The back of a serving robot needs a white cover over the two uprights that hold its trays, together with the rear half of the skirt round the deck. Datum: the floor under the drive axle; y runs to the rear.

- Uprights at x ±52 reach up to z 1010. Their rear faces are at y 256, with holes 8.5 mm deep for locating: 9 mm at z 382, 8 mm at z 795. Screws of 3.5 mm come through them from the trays' side.
- Above the uprights a black inner cover is screwed straight to this part at (±58, z 1103), bearing at y 256.
- The front shell meets it at y 0 with a 0.6 mm gap. That shell's tongue reaches 2.7 mm past y 0, with its outer face about 1.55 mm under the skin.
- A cable runs up at y 250 in the middle.
- The trays' room ends at y 231. Keep z below 265 free.
- The deck, a steel plate, lies from z 266 to 271; it is 430 mm wide, and its rear edge is at y 262. Two steel lugs screwed to it are bonded inside the skirt's flanks, from y 8 to 38 and up to z 308.
- A rating label goes on the back.
- 2,000 a year; wiped daily, pushed by hand.

Skirt and spine are one ABS moulding with a 3 mm wall, about 468 mm wide at the skirt and 170 mm at the spine. A joint between them would be one more seam to wipe.

All screws come from the trays' side, so the back stays plain. Four bosses enter the uprights as pegs; the 8 mm holes at z 795 locate the shell and the 9 mm ones below leave play for shrinkage. Above the uprights two further bosses take the inner cover's screws, and hold the top, which runs up to z 1130, without taller metal. The two bonded lugs tie the skirt's ends to the deck next to the seam.

At the seam the wall is cut back from inside to a lip about 1.05 mm thick, over 3 mm. The front shell's tongue slips under it with 0.5 mm to spare, and the gap shows no light.

The mould opens to the rear. A single feed at half height, z 698, would have 432 mm to fill upward, but some 715 mm down and round to the skirt's ends. That is 238 times the wall, and ABS seldom gets past 200. So the mould needs two valve gates on the middle line of the back: one at z 330, and one at z 780 that opens once the plastic has passed it, so that no weld line crosses the spine. The longest way is then about 460 mm, 153 times the wall. The label hides the upper mark; the lower one stays as a small dot.

CAD program (FreeCAD, mm):

```python
"""Spine shell. The liner is the black inner cover."""

import math
import FreeCAD as App
import Part
from FreeCAD import Vector

WALL = 3  # all large mouldings
SEAM = 0.3  # half the gap between two shells
SKIRT_PLAN, SKIRT_SHIFT = (155, 216, 70, 9, 16), 20  # each half still widens at the middle, for draft
SKIRT_ROWS, SKIRT_OPENING = ((26, 265), (8, 283)), 25
FLOOR_Z = 326.5
FLOOR_DIP = 3
CABIN_Y = 231
CABIN_R = 44
LAP, LAP_FACES = 3, (1.2, 1.7)  # the half lap in the seams of skirt and neck; depth of the rebate's face and of the tongue's
SPINE_TOP, SPINE_R = 1130, 56
SPINE_RIM = (((76, 275, 460), (85, 231, 460), 0), ((81, 274.5, 412), (90, 231, 415), 14), ((98, 272, 372), (108, 231, 378), 33),
             ((128, 266.5, 341), (138, 229, 351), 53), ((166, 257.5, 321), (171, 220, 335), 72), ((203, 235, 314), (193, 203, 328), 85))
SKIRT_RIM = (((217, 201, 313), (202, 181, 326.5), 90), ((225.5, 135, 313), (209, 128, 326), 90), ((231, 65, 313), (214.5, 62, 326), 90), ((234, -5, 313.5), (217.5, -5, 326.5), 90))
SPINE_SCREW = (58, 256, 1103)
DECK_Z = 266
UPRIGHT = (40, 20)
UPRIGHT_X = 52
UPRIGHT_Y = 246
SPIGOT = 8
BOSS_RIB = (14, 1.6)
BOSS_PILOT = 26
SPINE_SCREWS = (382, 795)
X, Y, Z = Vector(1, 0, 0), Vector(0, 1, 0), Vector(0, 0, 1)


def sin(degrees):
    return math.sin(math.radians(degrees))


def cos(degrees):
    return math.cos(math.radians(degrees))


def tan(degrees):
    return math.tan(math.radians(degrees))


def pairs(points):
    """Each point on the right, and its twin on the left."""
    return [Vector(s * p[0], p[1], p[2]) for p in points for s in (1, -1)]


def rounded(points, radii, inset=0):
    """A flat convex outline through the points, with the radius given for each corner, set in by inset."""
    corners = []
    for before, point, after, radius in zip(points[-1:] + points[:-1], points, points[1:] + points[:1], radii):
        u = (point - before).normalize()
        v = (after - point).normalize()
        half = u.getAngle(v) / 2
        inward = (v - u).normalize()
        corner = point + inward * (inset / math.cos(half))
        r = max(radius - inset, 0)
        reach = r * math.tan(half)
        corners.append((corner - u * reach, corner + inward * (r / math.cos(half) - r), corner + v * reach))
    edges = []
    for (start, middle, end), following in zip(corners, corners[1:] + corners[:1]):
        if start != end:
            edges.append(Part.Arc(start, middle, end).toShape())
        edges.append(Part.makeLine(end, following[0]))
    return Part.Face(Part.Wire(edges))


def plan(inset, z):
    """The outline with bowed sides and ends, set in by inset."""
    x, y, radius, side, end = SKIRT_PLAN
    to_side, to_end = y / sin(side), x / sin(end)
    edges = []
    for s, turn in ((1, 0), (-1, 180)):
        for cx, cy, r, start, sweep in (
                (s * (x - to_side * cos(side)), 0, to_side + radius - inset, turn - side, 2 * side),
                (s * x, s * y, radius - inset, turn + side, 90 - side - end),
                (0, s * (y - to_end * cos(end)), to_end + radius - inset, turn + 90 - end, 2 * end),
                (-s * x, s * y, radius - inset, turn + 90 + end, 90 - side - end)):
            edges.append(Part.makeCircle(r, Vector(cx, cy, z), Z, start, start + sweep))
    return Part.Wire(edges)


def inside(rows, wall, low, high):
    """The rows of the face that lies a wall further in, from the height low to high."""
    lines = []
    for (d0, z0), (d1, z1) in zip(rows, rows[1:]):
        slope = (d1 - d0) / (z1 - z0)
        lines.append((d0 - slope * z0 + wall * math.hypot(1, slope), slope))
    heights = [low, *((b[0] - a[0]) / (a[1] - b[1]) for a, b in zip(lines, lines[1:])), high]
    return tuple((line[0] + line[1] * z, z) for line, z in zip([*lines, lines[-1]], heights))


def screw_boss(at, way, height, d=3.5):
    """A drafted boss for a screw that cuts its own thread: at is its top, way points to its root."""
    return Part.makeCone(d + 0.2, d + 0.2 + height * tan(0.7), height, at, way)


def pilot(at, way, depth, d=3.5):
    return Part.makeCone(0.41 * d, 0.41 * d - depth * tan(0.6), depth, at, way)


def cabin(inset=0):
    """The room for the trays, as seen from the side."""
    corners = ((CABIN_Y, FLOOR_Z, CABIN_R), (CABIN_Y, 1400, 0), (-CABIN_Y, 1400, 0), (-CABIN_Y, FLOOR_Z, CABIN_R), (0, FLOOR_Z - FLOOR_DIP, 1500))
    face = rounded([Vector(-300, y, z) for y, z, _ in corners], [c[2] for c in corners], inset)
    return face.extrude(X * 600)


def rim_cutter(wall=0):
    """What the bevel round the tray opening takes away on the right side: down the spine, round the flare, and along the skirt."""
    rows = SPINE_RIM + SKIRT_RIM
    outer, inner = ([Vector(*r[k]) for r in rows] for k in (0, 1))
    steps = [0.0]
    for a, b in zip(outer, outer[1:]):
        steps.append(steps[-1] + (b - a).Length)

    def spline(points):
        curve = Part.BSplineCurve()
        curve.interpolate(Points=points, Parameters=steps, InitialTangent=Vector(0, 0, -1),
                          FinalTangent=Vector(0.03, -1, 0.01).normalize())
        return curve

    path = spline(outer)
    rails = []
    for along, out in ((-0.35, 0), (1.4, 0), (1.4, 92), (-0.35, 92)):
        points = []
        for k, (a, b, row) in enumerate(zip(outer, inner, rows)):
            way = Vector(cos(row[2]), 0, sin(row[2]))
            tangent = path.getD1(steps[k])[1] if k else Vector(0, 0, -1)
            normal = (b - a).cross(tangent).normalize()
            points.append(a + (b - a) * along + way * out - normal * math.copysign(wall, normal.dot(way)))
        first = points[0]
        knee = Vector(first.x, first.y, SPINE_TOP - SPINE_R)
        centre = Vector(inner[0].x - SPINE_R, first.y, knee.z)
        radius = first.x - centre.x
        top = centre + Z * radius
        rails.append([Part.makeLine(top - X * centre.x, top),
                      Part.Arc(top, centre + (X + Z).normalize() * radius, knee).toShape(),
                      Part.makeLine(knee, first),
                      spline(points).toShape()])
    faces = [Part.makeRuledSurface(a, b) for k in range(4) for a, b in zip(rails[k - 1], rails[k])]
    for k in (0, -1):
        ends = [rail[k].Vertexes[k].Point for rail in rails]
        faces.append(Part.Face(Part.makePolygon(ends + ends[:1])))
    skin = Part.makeCompound(faces)
    skin.sewShape()
    cutter = Part.Solid(skin.Shells[0])
    if cutter.Volume < 0:
        cutter.reverse()
    return cutter


def skirt_drum(rows):
    """The solid through rows of (inset, height)."""
    drum = Part.makeLoft([plan(inset, z) for inset, z in rows], True, True)
    return drum.translated(Vector(0, -SKIRT_SHIFT, 0))


def deck_opening():
    return skirt_drum(((SKIRT_OPENING, DECK_Z - 40), (SKIRT_OPENING, DECK_Z + 10)))


def tower(wall=0):
    """The rear half of the body as one solid, before the room for the trays is cut to its full size."""
    top = SPINE_TOP + 20
    rows = (*SKIRT_ROWS, (SKIRT_ROWS[-1][0], top))
    body = skirt_drum(inside(rows, wall, SKIRT_ROWS[0][1] - bool(wall), top))
    body = body.common(Part.makeBox(800, 500, 1200, Vector(-400, -int(bool(wall)), 100)))
    body = body.cut(cabin(5 + wall))
    cutter = rim_cutter(wall)
    body = body.cut(cutter)
    body = body.cut(cutter.mirror(Vector(0, 0, 0), X))
    return max(body.Solids, key=lambda s: s.Volume)


UPRIGHT_OUT = UPRIGHT_Y + UPRIGHT[1] / 2


def shell_bosses():
    """Where the liner's screws enter a white shell: x, y of the boss's top, z."""
    spots = [(UPRIGHT_X, UPRIGHT_OUT - SPIGOT, z) for z in SPINE_SCREWS]
    return pairs([*spots, SPINE_SCREW])


def boss_ribs(at):
    """The cross at the root of a boss, which bears on the upright."""
    def section(depth, size):
        a, b = (s / 2 + depth * tan(0.6) for s in size)
        corners = [at + Vector(i * a, SPIGOT + depth, j * b) for i, j in ((-1, -1), (1, -1), (1, 1), (-1, 1), (-1, -1))]
        return Part.makePolygon(corners)
    return [Part.makeLoft([section(0, size), section(25, size)], True, True) for size in (BOSS_RIB, BOSS_RIB[::-1])]


def skirt_lap(depth, y0, y1):
    """All that lies deeper than depth under the skirt's widest outline; the skin at the seam lies some 0.15 inside that outline."""
    (inset, foot), (flank, knee) = SKIRT_ROWS
    (x, _, z), (inner, _, top), _ = SKIRT_RIM[-1]
    right = [(x + flank - inset, foot), (x, knee), (x, z), (inner, top)]
    points = [Vector(px, y0, pz) for px, pz in right] + [Vector(-px, y0, pz) for px, pz in right[::-1]]
    return rounded(points, [0] * len(points), depth).extrude(Y * (y1 - y0))


def skirt_rebate():
    return skirt_lap(LAP_FACES[0], 0, SEAM + LAP)


def body_shell():
    shell = tower().cut(tower(WALL))
    shell = shell.cut(cabin())
    shell = shell.cut(deck_opening())
    shell = shell.common(Part.makeBox(800, 500, 1200, Vector(-400, SEAM, 100)))
    core = tower(WALL / 2)
    for at in shell_bosses():
        boss = screw_boss(at, Y, 36)
        if abs(at.x) == UPRIGHT_X:
            boss = boss.multiFuse(boss_ribs(at))
        boss = boss.cut(pilot(at, Y, BOSS_PILOT))
        shell = shell.fuse(boss.common(core))
    return shell.removeSplitter()


shell = body_shell().cut(skirt_rebate())

result = shell.removeSplitter()
Part.show(result)
```
